Our speed sensor is a ring magnet turning inside a ring coil. Flux from its north poles must go to one side of the coil and flux from its south poles to the other, in twelve full cycles a turn. You're designing the piece that gathers it; one sits on each side of the coil, 40,000 a year.

The magnet is 20 mm across, 6 mm long, with 24 poles round its rim. The coil's bobbin is 25 mm in the bore, 38 mm outside and 7.2 mm high. Each of its faces has two opposite pegs, 2 mm across and 0.7 mm high, at radius 16.5. The pegs on one face stand at 90 and 270°, those on the other 15° further on. The leads leave at 7.5°. Everything sits in a steel cap of 44.8 mm bore, which closes the flux path. The room is dry.

Twelve cycles a turn means twelve fingers on each side, 30° apart, with the two sets 15° out of step. I stamp them from 0.8 mm mild steel in a progressive die, and zinc keeps off rust.

The ring is 44.6 mm outside, so flux crosses only 0.1 mm into the cap. The claws bend up at a radius of 11 mm, 1 mm from the magnet, and stand 7 mm high, 1 mm short of the opposite plate. They taper from 3 to 1.4 mm. That keeps about 0.7 mm between neighbours of opposite polarity. It also lets all twelve lie in the flat blank as a star, with punching room between the tips.

Two 2.3 mm holes fit the pegs. A 4 mm notch in the rim lies in line with the leads, half a pole from a claw. Turned over and moved on by one pole, the plate has its notch in the same place, so one piece serves both sides.

The model, in build123d:

```python
"""Claw plate. Twelve claws; the second plate is the same piece, turned over and on by one pole."""

from math import cos, radians, sin
from build123d import *

CAP_D = 46
CAP_SHEET = 0.6
POLES, CLAW_SHEET, CLAW_BEND, CLAW_PLAY = 24, 0.8, 0.6, 0.2
CLAW_R, CLAW_HIGH, CLAW_ROOT, CLAW_TIP, CLAW_TIP_R, CLAW_PLATE_BORE = 11, 7, 3, 1.4, 0.4, 26.6
CLAW_NOTCH = 4
PEG_R = 16.5
PEG_D = 2
PEG_PLAY = 0.3
SENSOR_BOBBIN_D = 38
CLAW_STEP = 360 / POLES


def polar(radius, angle, z=0):
    return Vector(radius * cos(radians(angle)), radius * sin(radians(angle)), z)


def around(radius, angles):
    return [Pos(polar(radius, a)) * Rot(0, 0, a) for a in angles]


def outline(points, plane=Plane.XZ):
    """A closed sketch; a third number rounds that corner."""
    with BuildSketch() as sketch:
        with BuildLine():
            Polyline([p[:2] for p in points], close=True)
        make_face()
        for x, y, radius in (p for p in points if len(p) == 3):
            fillet(sketch.vertices().sort_by_distance((x, y, 0))[0], radius)
    return plane * sketch.sketch


def annulus(outer, inner, z=0):
    with BuildSketch(Plane.XY.offset(z)) as sketch:
        Circle(outer / 2)
        Circle(inner / 2, mode=Mode.SUBTRACT)
    return sketch.sketch


def both_sides(points):
    return points + [(p[0], -p[1], *p[2:]) for p in reversed(points)]


CLAW_PLATE_D = CAP_D - 2 * CAP_SHEET - CLAW_PLAY
PEG_ANGLES = (90, 270)


def lead_notch():
    return both_sides([(CAP_D / 2 + 1, CLAW_NOTCH / 2), (SENSOR_BOBBIN_D / 2, CLAW_NOTCH / 2, 1)])


top = CLAW_SHEET + CLAW_BEND
with BuildPart() as claw:
    extrude(outline([(CLAW_PLATE_BORE / 2 + 1, 0), (CLAW_R, 0, top), (CLAW_R, CLAW_HIGH), (CLAW_R + CLAW_SHEET, CLAW_HIGH), (CLAW_R + CLAW_SHEET, CLAW_SHEET, CLAW_BEND),
                     (CLAW_PLATE_BORE / 2 + 1, CLAW_SHEET)]), amount=CLAW_ROOT / 2, both=True)
    extrude(outline([(-CLAW_ROOT / 2, 0), (CLAW_ROOT / 2, 0), (CLAW_ROOT / 2, top), (CLAW_TIP / 2, CLAW_HIGH, CLAW_TIP_R), (-CLAW_TIP / 2, CLAW_HIGH, CLAW_TIP_R), (-CLAW_ROOT / 2, top)], Plane.YZ),
            amount=CAP_D, both=True, mode=Mode.INTERSECT)
with BuildPart() as plate:
    with BuildSketch():
        add(annulus(CLAW_PLATE_D, CLAW_PLATE_BORE))
        with Locations(around(PEG_R, PEG_ANGLES)):
            Circle((PEG_D + PEG_PLAY) / 2, mode=Mode.SUBTRACT)
        with Locations(around(0, [CLAW_STEP / 2])):
            add(outline(lead_notch(), Plane.XY), mode=Mode.SUBTRACT)
    extrude(amount=CLAW_SHEET)
    with PolarLocations(0, POLES // 2):
        add(claw.part)

result = plate.part
```
